Inside a service robot a control board must stand upright, with its plugs facing a rear opening. The board is 130 wide and 124 mm high, with M3 holes on 120 × 114 mm, and its centre lies 95 mm below the underside of a deck. Four M4 studs hang from that deck, 57 mm to either side of the middle, 26 and 50 mm ahead of the board's back. The solder side needs 10 mm of air. A battery strap leaves about 70 mm ahead of the board, and posts leave 218 mm of width. The lowest plug, 151 mm under the deck, is pushed home with 30 N. It is dry indoors, and 300 robots a year are built.

Pushing a plug home is the load: 30 N × 151 mm = 4.5 N m at the deck. A flat plate would flap, so the bracket is a channel with a 140 mm web and 50 mm sides, folded from 1.9 mm aluminium.

At the top of each side a 24 mm foot folds inward over the studs. They stand 24 mm apart, so each takes about 94 N. With the side wall 11 mm away, the foot sees about 80 MPa, roughly half of yield.

The web has four 4.2 mm holes for pressed-in standoffs. Being 12 mm long and flush with the web's front, these leave 10.1 mm behind the board, and it can be screwed on from the rear alone.

All holes are cut in the flat, and dry indoor air lets the aluminium stay bare.

CAD program (CadQuery, mm):

```python
"""Board bracket. A channel that hangs under the deck on two feet, and holds the control board upright behind the rear panel. The origin is in the middle, at the deck's underside and in the plane of the web's rear face, 10.1 ahead of the board's back; y points ahead."""

import math
import cadquery as cq

SHEET = 1.9
PLATE = 3.04
CLEAR = {3: 3.4, 4: 4.5, 5: 5.5, 6: 6.6, 8: 9}  # ISO 273, medium
STANDOFF_HOLE = {3: 4.2, 4: 7.1}
SLOT_Z = 368
DECK_Z = SLOT_Z - PLATE
BOARD_EDGE = 5
CLINCH_STANDOFF = 12
CONTROL_BOARD, CONTROL_Y, CONTROL_Z = (130, 124), -200, 270  # it stands upright, with its plugs and fuses toward the rear panel
BOARD_BRACKET, BOARD_BRACKET_Z, BOARD_BRACKET_STUDS = (140, 50, 24), 200, [(57, -174), (57, -150)]


def both(half):
    """A right half and its mirror image, anticlockwise."""
    return [*half, *[(-x, y) for x, y in reversed(half)]]


BOARD_BRACKET_Y = CONTROL_Y + CLINCH_STANDOFF - SHEET


def bend_radius(t):
    return math.ceil(t)


(wide, deep, foot), high, zone = BOARD_BRACKET, DECK_Z - BOARD_BRACKET_Z, bend_radius(SHEET) + SHEET
side, inside = wide / 2, wide / 2 - SHEET

channel = (
    cq.Workplane("XY", origin=(0, 0, -high))
    .polyline(both([(side, 0), (side, deep), (inside, deep), (inside, SHEET)]))
    .close()
    .extrude(high - zone)
    .edges("|Z").edges(">>Y[1]").fillet(bend_radius(SHEET))
    .edges("|Z and <Y").fillet(zone)
)

right_foot = (
    cq.Workplane("XZ", origin=(0, deep, 0))
    .moveTo(side, -zone - 3)
    .lineTo(side, -zone)
    .tangentArcPoint((side - zone, 0), relative=False)
    .lineTo(side - foot, 0)
    .lineTo(side - foot, -SHEET)
    .lineTo(side - zone, -SHEET)
    .tangentArcPoint((inside, -zone), relative=False)
    .lineTo(inside, -zone - 3)
    .close()
    .extrude(deep - zone - 2)
)

stud_holes = (
    cq.Workplane("XY")
    .pushPoints([(x, y - BOARD_BRACKET_Y) for x, y in both(BOARD_BRACKET_STUDS)])
    .circle(CLEAR[4] / 2)
    .extrude(-SHEET)
)

board_holes = (
    cq.Workplane("XZ", origin=(0, 0, CONTROL_Z - DECK_Z))
    .rarray(CONTROL_BOARD[0] - 2 * BOARD_EDGE, CONTROL_BOARD[1] - 2 * BOARD_EDGE, 2, 2)
    .circle(STANDOFF_HOLE[3] / 2)
    .extrude(-SHEET)
)

result = (
    channel
    .union(right_foot)
    .union(right_foot.mirror("YZ"))
    .cut(stud_holes)
    .cut(board_holes)
)
```
